Design the removable cover of a robot's upper arm, an open metal shell. Datum: x = 0 on the shoulder axis, x = 189 on the elbow axis, z = 0 on the shoulder joint's face, cover toward +z.

- Shell half width at z = 26: 40 mm at x = 0, 31 at x = 135, 37 at x = 189, with round ends.
- Its rim, from the side: z = 13 behind x = −2, about 40 from x = 2 to 148, 45 at x = 184, 23 beyond x = 190.
- Ledges 2.5 mm thick under the rim at x = 60, y = ±26.5 and x = 134, y = ±22.5. Above each stands a lug 8.6 mm long and 4 mm high, starting 1.6 mm further out. A slot in the rim, 3 mm wide and 1 mm deep, leads from outside through each lug and across its ledge.
- Drive and wiring reach z = 67, at the elbow out to 25 mm from its axis.

A 60 W motor at the elbow must lose its heat. No fixing may show, and a thin blade must free the cover. Moulds may have two slides. Indoors, 2,000 a year.

This is a shell that keeps fingers off drive and wiring, so I mould it in ABS with a 2 mm wall. It follows the metal shell's outline, leaves a 0.1 mm seam along the rim and leans in 1° for draft. The crown lies at z = 73 to 79.5, which clears the contents at z = 67 by about 4 mm along its middle, even at its lowest. Where it curves down round the elbow end, only about 1 mm is left over the drive's outer edge, 25 mm from the axis.

Four tongues, 6 mm wide, hang inside from the crown and catch under the ledges with 1 mm barbs. Each is some 20 mm long and, over its ribs, 2.6 mm thick at the rim and 3 mm at the crown. The barbs are the only deep undercuts and take the two slides. Two ribs beside each tongue stop on the lug's ends and keep the cover from sliding along the arm. A blade pushed in through the slot at a ledge presses the tongue off it.

A solid tongue would be about 3 mm thick at its root on a 2 mm wall, where 1.2 mm is the usual limit, and a sink mark would show outside over each fixing. So each tongue is a blade with two ribs down the edges of its outer face. Blade and ribs are 1.2 mm thick at the crown and, for draft, thin to 0.7 mm at the barbs; the two ribs beside the tongue keep to 1.2 mm too. The barbs sit only under the tongue's ribs, since one across the full width would trap the mould's core between them. The ribs' edges lie up to 1.9 mm from the tongue's neutral line, so snapping in strains them by at most 3 × 1.9 × 1 / 20² = 1.4 %, which ABS bears.

Slots 1.2 mm wide, 19 round the shoulder end and 9 round the elbow end, let air through. Fine lines, 0.2 mm deep, mark the outside.

CAD program (FreeCAD, mm):

```python
"""Upper arm cover."""

import math
import FreeCAD as App
import Part
from FreeCAD import Vector

UPPER_LENGTH = 189
COVER_WALL = 2
DRAFT, STOCK = 1, 0.5  # draft in degrees; stock on cast faces that are machined
LEAN = math.tan(math.radians(DRAFT))
JOINT_GAP, SEAM = 0.3, 0.1  # between two links; between a link and its cover
LINE_DEPTH, LINE_WIDTH = 0.2, 0.7  # styling lines on the covers
VENT_WIDTH = 1.2
FAR, LEVEL = 3, 26
ROWS = [(0, 40, 76, 40, 27), (24, 38.5, 75.5, 40, 27), (52, 35.5, 74, 40, 27), (95, 32.5, 73, 40, 27), (135, 31, 75, 41, 27),
    (166, 34, 78, 43, 30), (UPPER_LENGTH, 37, 79.5, 45, 30)]
RIM = [(-65, 13), (-2, 13, 7), (2, 41, 14), (45, 40, 60), (148, 40, 60), (184, 45, 9), (190, 23, 7), (250, 23)]
LATCHES = [(60, 26.5, 40), (134, 22.5, 40)]
VENTS = [(0, 180, 19, 5, 35.8, 46), (UPPER_LENGTH, 0, 9, 5.5, 30, 59)]
LINES = [[(3, 15, 74), (-1, 19, 72), (-6, 27, 66), (-9, 31, 61), (-12, 32, 58), (-16, 29, 60), (-19, 26, 61), (-19, 22, 65),
    (-16, 18, 69), (-11, 14, 72), (-3, 12, 74), (16, 12, 73), (45, 13, 71), (80, 13, 70),
    (125, 13, 72), (168, 13, 75), (195, 14, 75),
    (209, 18, 68), (215, 21, 58), (211, 28, 51), (199, 34, 52), (186, 32, 61), (172, 29, 63), (147, 27, 60), (98, 28, 58),
    (49, 31, 58), (11, 35, 55), (-3, 38, 49), (-12, 37, 43),
    (-22, 33, 41), (-32, 23, 41), (-38, 10, 41), (-39, 0.5, 41)]]
ARM_BLEND, CROWN_FULLNESS, BELLY_FULLNESS = 18, 2.1, 3
LIP_PLAY = 0.25
HOOK_WIDTH = 6
HOOK_THICK = 1.4
HOOK_WEB, HOOK_ROOT = 1.2, 24  # a hook's blade and ribs are this thick at this height, just inside the crown's wall, against sink marks
HOOK_BARB = 1
HOOK_NOSE = 3.6
CATCH = 2.5
LUG_WIDTH = 8.6
LUG_FACE = HOOK_BARB + 0.6
STOP_RIB = 0.9  # at the rim; draft makes it 1.2 at the crown


def closed_solid(faces):
    """The solid that these faces enclose."""
    shell = Part.makeCompound(faces)
    shell.sewShape()
    solid = Part.makeSolid(shell.Shells[0])
    if solid.Volume < 0:
        solid.reverse()
    return solid


def polygon_face(points):
    return Part.Face(Part.makePolygon([*points, points[0]]))


def slab(x0, x1, y0, y1, z0, z1, draft=0):
    """A block with these sides at z0, narrowing toward z1."""
    step = abs(z1 - z0) * math.tan(math.radians(draft))

    def corners(s, z):
        return [Vector(x0 + s, y0 + s, z), Vector(x1 - s, y0 + s, z), Vector(x1 - s, y1 - s, z), Vector(x0 + s, y1 - s, z)]

    low, high = corners(0, z0), corners(step, z1)
    sides = [polygon_face([low[k - 1], low[k], high[k], high[k - 1]]) for k in range(4)]
    return closed_solid([polygon_face(low), polygon_face(high), *sides])


def polar(r, angle):
    return r * math.cos(math.radians(angle)), r * math.sin(math.radians(angle))


def faired(rows):
    """The row at any x, on curves through the given rows that never overshoot them and end level."""
    xs = [r[0] for r in rows]
    rates = [[(v - u) / (b[0] - a[0]) for u, v in zip(a, b)] for a, b in zip(rows, rows[1:])]
    level = [0] * len(rows[0])
    slopes = [level, *([2 * p * q / (p + q) if p * q > 0 else 0 for p, q in zip(a, b)] for a, b in zip(rates, rates[1:])), level]

    def row(x):
        x = min(max(x, xs[0]), xs[-1])
        k = min(sum(start <= x for start in xs), len(xs) - 1) - 1
        h = xs[k + 1] - xs[k]
        t = (x - xs[k]) / h
        wa, wp, wb, wq = (1 + 2 * t) * (1 - t) ** 2, t * (1 - t) ** 2 * h, t * t * (3 - 2 * t), t * t * (t - 1) * h
        return [wa * a + wp * p + wb * b + wq * q for a, b, p, q in zip(rows[k], rows[k + 1], slopes[k], slopes[k + 1])][1:]
    return row


def full(a, b, n):
    """A quarter section: n = 2 is an ellipse, more is fuller."""
    return (max(a, 0) ** n + max(b, 0) ** n) ** (1 / n)


def ease(t):
    t = min(max(t, 0), 1)
    return t * t * (3 - 2 * t)


def arm_form(wall=0):
    """Two barrels blended into a waisted beam, with the cover's crown and draft."""
    row = faired(ROWS)

    def outside(x, y, z):
        half, crown, spring, _ = row(x)
        grow = -wall - LEAN * (z - LEVEL)
        half += grow
        across = math.hypot(x - min(max(x, 0), UPPER_LENGTH), y) / half
        if z > spring:
            return (full(across, (z - spring) / (crown - wall - spring), CROWN_FULLNESS) - 1) * half
        widest, keel = FAR + 26, FAR + 12
        beam = (full(across, (widest - z) / (widest - keel - wall), BELLY_FULLNESS) - 1) * half
        along, r = (x, ROWS[0][1]) if x < UPPER_LENGTH / 2 else (UPPER_LENGTH - x, ROWS[-1][1])
        barrel = math.hypot(along, y) - r - grow
        blend = ARM_BLEND * ease(along / r) * ease((widest - z) / 12) + 1e-6
        return min(beam, barrel) - max(blend - abs(beam - barrel), 0) ** 2 / (4 * blend)
    return outside


def pierce(form, start, way):
    """Where a ray from inside leaves the form."""
    at = lambda s: [p + s * w for p, w in zip(start, way)]
    near, far = 0, 4
    while form(*at(far)) < 0:
        near, far = far, far + 4
    for _ in range(12):
        middle = (near + far) / 2
        near, far = (middle, far) if form(*at(middle)) < 0 else (near, middle)
    return at((near + far) / 2)


def section(form, x, z, angle, count=48):
    """The half outline on the +y side of the cut through (x, z) at this angle to the x axis."""
    u, v = polar(1, angle)
    a, b = pierce(form, (x, 0, z), (u, 0, v)), pierce(form, (x, 0, z), (-u, 0, -v))
    middle = [(p + q) / 2 for p, q in zip(a, b)]
    long, wide = math.dist(a, b) / 2, pierce(form, middle, (0, 1, 0))[1]
    rays = [(-long * c, wide * s) for c, s in (polar(1, 180 * k / count) for k in range(1, count))]
    return [b, *(pierce(form, middle, [w / math.hypot(c, s) for w in (c * u, s, c * v)]) for c, s in rays), a]


def mirrored(shape):
    return shape.mirror(Vector(0, 0, 0), Vector(0, 1, 0))


def lofted(sections):
    """One smooth solid through half sections and their mirror images."""
    points = [[Vector(*p) for p in s] for s in sections]
    surface = Part.BSplineSurface()
    surface.approximate(Points=points, DegMin=3, DegMax=3, Continuity=2, Tolerance=0.03, ParamType="ChordLength")
    half = surface.toShape()
    ends = [min(half.Edges, key=lambda e: (e.CenterOfMass - s[len(s) // 2]).Length) for s in (points[0], points[-1])]
    return closed_solid([half, mirrored(half), *(Part.Face(Part.Wire([e, mirrored(e)])) for e in ends)])


def arm_skin(wall=0, count=120):
    """Sections lie level in each barrel, fan up round its end and stand upright along the beam."""
    form, sections = arm_form(wall), []
    for k in range(count + 1):
        first, t = 2 * k <= count, 2 * min(k, count - k) / count
        r, z0 = (ROWS[0][1], JOINT_GAP - STOCK) if first else (ROWS[-1][1], FAR - STOCK)
        turn = min(t / 0.78, 1)
        angle = 90 * (0.35 * ease(turn) + 0.65 * math.sin(turn * math.pi / 2) ** 1.6)
        pivot = r + 14 + (UPPER_LENGTH / 2 - r - 14) * t ** 3
        ray = [(x if first else UPPER_LENGTH - x, 0, z)
            for x, z in ((pivot - c, z0 + s) for c, s in (polar(s, angle) for s in range(10, 90, 2)))]
        x, _, z = min(ray, key=lambda p: form(*p))
        sections.append(section(form, x, z, 180 - angle if first else angle))
    return lofted(sections)


def ruled_face(a, b):
    """A ruled face between two splines with the same knots."""
    surface = Part.BSplineSurface()
    surface.buildFromPolesMultsKnots([a.getPoles(), b.getPoles()], [2, 2], a.getMultiplicities(), [0.0, 1.0], a.getKnots(),
        False, False, 1, a.Degree)
    return surface.toShape()


def styling_lines(form, lines):
    """V grooves along each line and its mirror image, laid onto the form."""
    grooves = []
    for line in lines:
        path = Part.BSplineCurve()
        path.interpolate([Vector(*p) for p in line])
        length = path.length()
        count, spots = round(length / 2.5), []
        for k in range(count + 1):
            p, along = path.getD1(path.parameterAtDistance(length * k / count, path.FirstParameter))
            for _ in range(4):
                rise = Vector(*((form(*(p + h)) - form(*(p - h))) / 0.1
                    for h in (Vector(0.05, 0, 0), Vector(0, 0.05, 0), Vector(0, 0, 0.05))))
                p = p - rise * (form(*p) / rise.Length ** 2)
            rise.normalize()
            spots.append((p, rise, rise.cross(along).normalize()))
        rails = []
        for up, across in ((-LINE_DEPTH, 0), (LINE_DEPTH, LINE_WIDTH), (LINE_DEPTH, -LINE_WIDTH)):
            rail = Part.BSplineCurve()
            rail.interpolate(Points=[p + n * up + side * across for p, n, side in spots],
                Parameters=[float(k) for k in range(count + 1)])
            rails.append(rail)
        flanks = [ruled_face(a, b) for a, b in zip(rails, rails[1:] + rails[:1])]
        ends = [polygon_face([r.StartPoint for r in rails]), polygon_face([r.EndPoint for r in rails])]
        groove = closed_solid([*flanks, *ends])
        grooves += [groove, mirrored(groove)]
    return grooves


def below_rim(gap=0):
    """All that lies below the rim, which is raised by gap."""
    rim = [Vector(r[0], 0, r[1]) for r in RIM]
    normal = lambda way: Vector(-way.z, 0, way.x).normalize()
    start = spot = rim[0] + Vector(0, 0, gap)
    outline = []
    for a, p, b, corner in zip(rim, rim[1:], rim[2:], RIM[1:]):
        radius = corner[2]
        u, v = (p - a).normalize(), (b - p).normalize()
        turn = u.getAngle(v)
        trim = radius * math.tan(turn / 2)
        inward = (v - u).normalize() * (radius / math.cos(turn / 2) - radius)
        first = p - u * trim + normal(u) * gap
        middle = p + inward + normal(u + v) * gap
        last = p + v * trim + normal(v) * gap
        outline += [Part.LineSegment(spot, first).toShape(), Part.Arc(first, middle, last).toShape()]
        spot = last
    rest = [spot, rim[-1] + Vector(0, 0, gap), Vector(rim[-1].x, 0, -75), Vector(rim[0].x, 0, -75), start]
    outline += [Part.LineSegment(a, b).toShape() for a, b in zip(rest, rest[1:])]
    side = Part.Face(Part.Wire(outline))
    return side.translated(Vector(0, -65, 0)).extrude(Vector(0, 130, 0))


def placed(shape, position, angle):
    """A copy turned about z, then moved to this position."""
    return shape.transformed(App.Placement(position, App.Rotation(Vector(0, 0, 1), angle)).toMatrix())


def both_sides(feature):
    """A feature drawn at the origin, facing +y, at each of the latches on both flanks."""
    return [placed(feature, Vector(x, side * y, z), 90 - 90 * side) for x, y, z in LATCHES for side in (1, -1)]


def hook():
    """A blade with two ribs that hangs from the cover's crown; barbs under the ribs catch under the housing's ledge."""
    neck, inner, tip = -0.15, -0.15 - HOOK_THICK, -CATCH - SEAM - HOOK_NOSE
    rise, back = 0.6 * LEAN * 45, -CATCH - SEAM
    side = [(inner, tip), (inner + 1, tip), (HOOK_BARB, back - 0.9),
        (HOOK_BARB, back), (neck, back), (neck, SEAM), (HOOK_BARB, SEAM), (HOOK_BARB + rise, 45), (inner - rise - 0.1, 45)]
    blade = polygon_face([Vector(-HOOK_WIDTH, y, z) for y, z in side]).extrude(Vector(2 * HOOK_WIDTH, 0, 0))
    half = HOOK_WIDTH / 2 + 0.6 * LEAN * (HOOK_ROOT - tip + 1) - HOOK_WEB
    face = inner - (rise + 0.1) * (HOOK_ROOT - tip) / (45 - tip) + HOOK_WEB
    groove = slab(-half, half, face, 5, HOOK_ROOT, tip - 1, -0.5)  # between the ribs; open at the tip to let the mould's core out
    return blade.cut(groove).common(slab(-HOOK_WIDTH / 2, HOOK_WIDTH / 2, -5, 5, tip - 1, 46, -0.6))


def stop_ribs():
    near = LUG_WIDTH / 2 + LIP_PLAY
    return [rib for x in (near, -near - STOP_RIB) for rib in both_sides(slab(x, x + STOP_RIB, LUG_FACE, 14, SEAM + 0.3, 30, -0.5))]


def vents():
    return [placed(slab(inner, inner + 8, -VENT_WIDTH / 2, VENT_WIDTH / 2, floor, floor + 16, -DRAFT),
                Vector(x, 0, 0), way + pitch * (k - (count - 1) / 2))
            for x, way, count, pitch, inner, floor in VENTS for k in range(count)]


def cover_outside():
    """The cover's skin with its styling lines."""
    return arm_skin().cut(styling_lines(arm_form(), LINES))


def cover_hollow():
    """All that the cover lacks on its inner side."""
    hollow = arm_skin(COVER_WALL).fuse(below_rim(SEAM))
    return hollow.cut([*both_sides(hook()), *stop_ribs()])


part = cover_outside().cut(cover_hollow())
part = part.cut(vents())

result = part.removeSplitter()
Part.show(result)
```
